- Lever that swings a feeder's shaking frame up and along; four carry the frame.
- Shaft end: a 16 mm shaft, locked by a 5 mm spring pin 28 mm long. Torque up to 10 N m.
- Frame end, 60 mm away: a flanged bronze bush, 16 mm outside, on a 10 mm shoulder screw.
- The screw's shoulder is 25 mm long. Bush flange (3 mm), lever and thrust washer (1.5 mm) share it and need 1 to 2 mm of play in all, as the frame's width varies.
- Fast back-and-forth motion over 12°.
- Seen from outside; 1,600 a year.

The 25 mm shoulder sets the thickness: less 3 mm of flange, 1.5 mm of washer and 1.5 mm of play, 19 mm remain. Rolled plate isn't accurate enough for that, so the blank is laser cut from thicker aluminium and faced on both sides.

The outline is two 15 mm radii joined by straight flanks. That leaves 7 mm of metal round each 16 mm bore, and makes the shaft end 30 mm across, just over the pin's length.

Both bores are finished on the mill, which keeps the four levers alike; unequal ones would twist the frame. The pin's cross hole goes right through the shaft end. At 10 N m the pin carries 10 / 0.016 = 625 N at each side of the shaft, about 50 MPa in shear.

Aluminium keeps the swinging mass down, and paint finishes it.

The part in OpenSCAD (millimetres):

```openscad
// Rocker.

$fn = 96;
eps = 0.01;

LEAD_IN = 0.5;

ROCKER_L = 60;
ROCKER_R = 15;
ROCKER_T = 19;
SHAFT_BUSH = [16, 22, 28, 16];
ROCKER_BUSH = [10, 16, 22, 16];
PIN_D = 5;

// Two circles on the x axis and the tangents between them.
module stadium(x0, r0, x1, r1) {
    hull() {
        translate([x0, 0]) circle(r0);
        translate([x1, 0]) circle(r1);
    }
}

// A through bore, down from z = 0, with a lead-in at its mouth.
module seat(d, depth) {
    translate([0, 0, -depth - eps])
        cylinder(d = d, h = depth + 2 * eps);
    translate([0, 0, -LEAD_IN])
        cylinder(d1 = d, d2 = d + 2 * (LEAD_IN + eps), h = LEAD_IN + eps);
}

difference() {
    linear_extrude(ROCKER_T, center = true)
        stadium(0, ROCKER_R, ROCKER_L, ROCKER_R);

    // rocker bush
    translate([ROCKER_L, 0, ROCKER_T / 2])
        seat(ROCKER_BUSH[1], ROCKER_T);

    // shaft
    translate([0, 0, ROCKER_T / 2])
        seat(SHAFT_BUSH[0], ROCKER_T);

    // pin
    rotate([90, 0, 0])
        cylinder(d = PIN_D, h = 2 * ROCKER_R + 2 * eps, center = true);
}
```
